A moulded nylon propeller blade needs a core that takes its pull to the pivot pin: 6 kN in an overspeed. The nylon is moulded round it, and should be nowhere thicker than about 7 mm, or it will have voids.

Datum: the pin's axis, at mid height of the root. A bronze bush, 13.04 mm outside and 14 long, is pressed in here. The blade's root is 36 mm across and 14 thick. Beyond it, the blade measures:

| From pin, mm | Ahead / behind, mm | Thickness, mm | Leading edge up |
|---|---|---|---|
| 24 | 17.5 / 18.5 | 13.4 | 1.5° |
| 55 | 22.5 / 35 | 10.4 | 15° |
| 85 | 27 / 52 | 8.2 | 18° |
| 125 | 30 / 58 | 6.9 | 16° |

Seen from above, the rotor turns clockwise. We build 1,600 a year.

The shape is an eye with a twisted, tapering tang. Forging forms that in one piece, with the grain along the pull, and 6061-T6 keeps it light.

The eye is 27 mm across and 11 high, with 5° of draft. Its 13 mm hole presses on the bush by 0.04. Beside the hole about 147 mm² remain, so 6 kN gives 41 MPa.

The tang follows the middle of the blade out to 125 mm. It thins from 6 mm near the eye to 2.5, so that it fills the thick neck and leaves the airfoil to the nylon. Its edges are bevelled.

Ten 5 mm holes let the nylon run through. Sheared on both faces, each key carries about 600 N / 39 mm² = 15 MPa. At the first pair of holes the tang keeps about 70 mm², or 86 MPa in the mean, against a yield of 276.

The part in FreeCAD (millimetres):

```python
"""Clockwise spar."""

import math

import FreeCAD as App
import Part
from FreeCAD import Vector

PROP_D, PROP_PITCH = 1092, 356  # 43 x 14 inches
BLADE_X = 40
ROOT_T = 14
ROOT_BUSH = (10.1, 13)
BLADE_ROWS = [(49, 16.5, -16.5, 12.8, 0), (64, 17.5, -18.5, 13.4, 0.03), (78, 19.5, -24, 12.4, 0.2), (95, 22.5, -35, 10.4, 0.45), (125, 27, -52, 8.2, 0.7), (165, 30, -58, 6.9, 0.86), (230, 29, -55, 6.7, 1),
              (310, 26, -48, 6.5, 1.1), (390, 22, -39, 5.4, 1.15), (460, 17, -31, 3.9, 1.15), (515, 10, -24, 2.5, 1.1), (546, -1, -19, 1.8, 1)]
BLADE_SWELL = [(0, 0, 0), (0.05, 0.66, 0.57), (0.13, 0.94, 0.87), (0.25, 1, 1), (0.5, 0.74, 0.98), (0.75, 0.2, 0.85), (0.92, 0.04, 0.55), (1, 0, 0)]
BLADE_EDGE, BLADE_DROOP = 1, 22
SPAR_EYE, SPAR_CORNER, SPAR_DRAFT, SPAR_BEVEL = (27, 11), 1.5, 5, 0.6
SPAR_ROWS = [(0.11, 0.89, 6), (0.1, 0.86, 4), (0.09, 0.76, 3), (0.08, 0.55, 3), (0.08, 0.43, 2.5), (0.14, 0.35, 2.5)]
KEY_D, KEY_HOLES = 5, [(30, 7), (30, -5), (43, 10), (43, -3), (56, 12), (56, -1), (70, 13), (70, 1), (85, 8), (102, 9)]  # the nylon runs through the tang


def tan(angle):
    return math.tan(math.radians(angle))


def holes(places, d):
    """Upright cylinders to cut through the spar at places (x, y)."""
    return [Part.makeCylinder(d / 2, 2 * ROOT_T, Vector(x, y, -ROOT_T)) for x, y in places]


Z = Vector(0, 0, 1)


def blade_chords():
    """For each row: x from the pivot, the leading and trailing edge as (y, z), the thickness, and how flat the section is. The twist follows the pitch."""
    for r, lead, trail, thick, share in BLADE_ROWS:
        slope, droop = share * PROP_PITCH / (2 * math.pi * r), BLADE_DROOP * (2 * r / PROP_D) ** 3
        yield r - BLADE_X, (lead, lead * slope - droop), (trail, trail * slope - droop), thick, (1 - share) ** 3


def blade_face(x, lead, trail, thick, flat, way):
    """A spline from edge to edge, on the upper (way = 1) or the lower face, with the share of the chord as its parameter."""
    airfoil = 0.78 if way > 0 else 0.22
    rise = (thick - BLADE_EDGE) * (airfoil + (0.5 - airfoil) * flat)
    swell = [(u, thin + (full - thin) * flat) for u, thin, full in BLADE_SWELL]
    points = [Vector(x, lead[0] + (trail[0] - lead[0]) * u, lead[1] + (trail[1] - lead[1]) * u + way * (BLADE_EDGE / 2 + rise * h)) for u, h in swell]
    curve = Part.BSplineCurve()
    curve.interpolate(Points=points, Parameters=[float(u) for u, _ in swell])
    return curve.toShape()


def point_along(edge, share):
    """The point at a share of the edge's length."""
    return edge.valueAt(edge.getParameterByLength(share * edge.Length))


def spar_chords():
    """For each row of the tang: x, its two edges as (y, z) midway between the blade's faces, and its thickness. It starts inside the eye."""
    rows = [(0, (SPAR_EYE[0] / 2 - 2, 0), (2 - SPAR_EYE[0] / 2, 0), SPAR_EYE[1] - 3)]
    for row, (start, end, thick) in zip(blade_chords(), SPAR_ROWS):
        upper, lower = blade_face(*row, 1), blade_face(*row, -1)
        edges = [(point_along(upper, share) + point_along(lower, share)) * 0.5 for share in (start, end)]
        rows.append((row[0], *[(edge.y, edge.z) for edge in edges], thick))
    return rows


def spar_forging():
    (d, high), sections = SPAR_EYE, []
    for x, lead, trail, thick in spar_chords():
        ahead, behind = Vector(x, *lead), Vector(x, *trail)
        inward, rise = (behind - ahead).normalize() * SPAR_BEVEL, Z * (thick / 2)
        sections.append(Part.makePolygon([ahead, ahead + inward + rise, behind - inward + rise, behind, behind - inward - rise, ahead + inward - rise, ahead]))
    tang = Part.makeLoft(sections, True, True)

    flat_r = d / 2 - high / 2 * tan(SPAR_DRAFT)
    profile = [(0, high / 2), (flat_r, high / 2), (d / 2, 0), (flat_r, -high / 2), (0, -high / 2), (0, high / 2)]
    eye = Part.Face(Part.makePolygon([Vector(r, 0, z) for r, z in profile])).revolve(Vector(0, 0, 0), Z, 360)
    rims = [e for e in eye.Edges if abs(e.CenterOfMass.z) > high / 2 - 0.01]
    eye = eye.makeFillet(SPAR_CORNER, rims)
    return eye.fuse(tang).removeSplitter()


def make_ccw_spar():
    """The blade is moulded over it. It takes the root's pull to the pin, and leaves no nylon thicker than a mould can pack."""
    return spar_forging().cut(holes([(0, 0)], ROOT_BUSH[1]) + holes(KEY_HOLES, KEY_D))


result = make_ccw_spar().mirror(Vector(0, 0, 0), Vector(0, 1, 0))
Part.show(result)
```
